- Hangs a spinning spray head below a drone's rotor mount, and brings its hose and motor lead down.
- Datum: the shoulder in the upper socket. The lower socket's shoulder is 105 mm below it.
- Both sockets have 19.25 mm bores. The upper one covers the top 14 mm, the lower one the last 11 mm.
- Inside pass a 6 mm hose and its valve, 10 mm across.
- The motor's 2.5 mm lead comes in from the side, through a rubber grommet made for a 6 mm hole and a wall of up to 2 mm. A plug hangs outside, down to 31 mm below the datum.
- The head weighs about 0.15 kg.
- Pesticide outside, and inside if the hose leaks.
- 200 a year.

A straight length of stock tube does this job. I take 19.05 mm aluminium 6061-T6 with a 0.9 mm wall. It leaves 0.2 mm on the diameter for glue in both sockets, and its 17.25 mm bore passes the 10 mm valve with the lead beside it. The head's 0.15 kg hardly loads it.

The tube is sawn to 105 mm, so both ends meet their shoulders and set the head's height without a gauge.

One 6 mm hole goes through one wall, 45 mm below the top. That is 14 mm under the hanging plug, which gives the lead room to loop before it enters, and well above the lower socket. The thin wall suits the grommet, which keeps the lead off the cut edge.

Some pesticides, copper ones above all, pit bare aluminium. So the tube is anodised inside and out, after sawing and drilling.

The model, in CadQuery:

```python
"""Short drop tube. It lies along X: the top end, which meets the upper socket's shoulder, is at X = 0, and X runs down."""

import cadquery as cq

AXIS_Z = 404  # all main tubes lie at this height
TUBE_WALL = 0.9
GAP = 40  # height of the clamps on those tubes; the rotor mount hangs under them
FLOOR_Z = AXIS_Z - GAP / 2
GROMMET_D = 6
FLANGE_SEAT = 3
POD_H = 14
DROP_D, DROP_HOLE_DOWN = 19.05, 45
END_TIP_Z = 170
CAP_SHOULDER = 98
SHORT_DROP = FLOOR_Z - POD_H + FLANGE_SEAT - END_TIP_Z - CAP_SHOULDER


def make_short_drop_tube():
    tube = (
        cq.Workplane("YZ")
        .circle(DROP_D / 2)
        .circle(DROP_D / 2 - TUBE_WALL)
        .extrude(SHORT_DROP)
    )
    # through the +Y wall only
    cross_hole = (
        cq.Workplane("XZ", origin=(DROP_HOLE_DOWN, 0, 0))
        .circle(GROMMET_D / 2)
        .extrude(-DROP_D)
    )
    return tube.cut(cross_hole)


result = make_short_drop_tube()
```
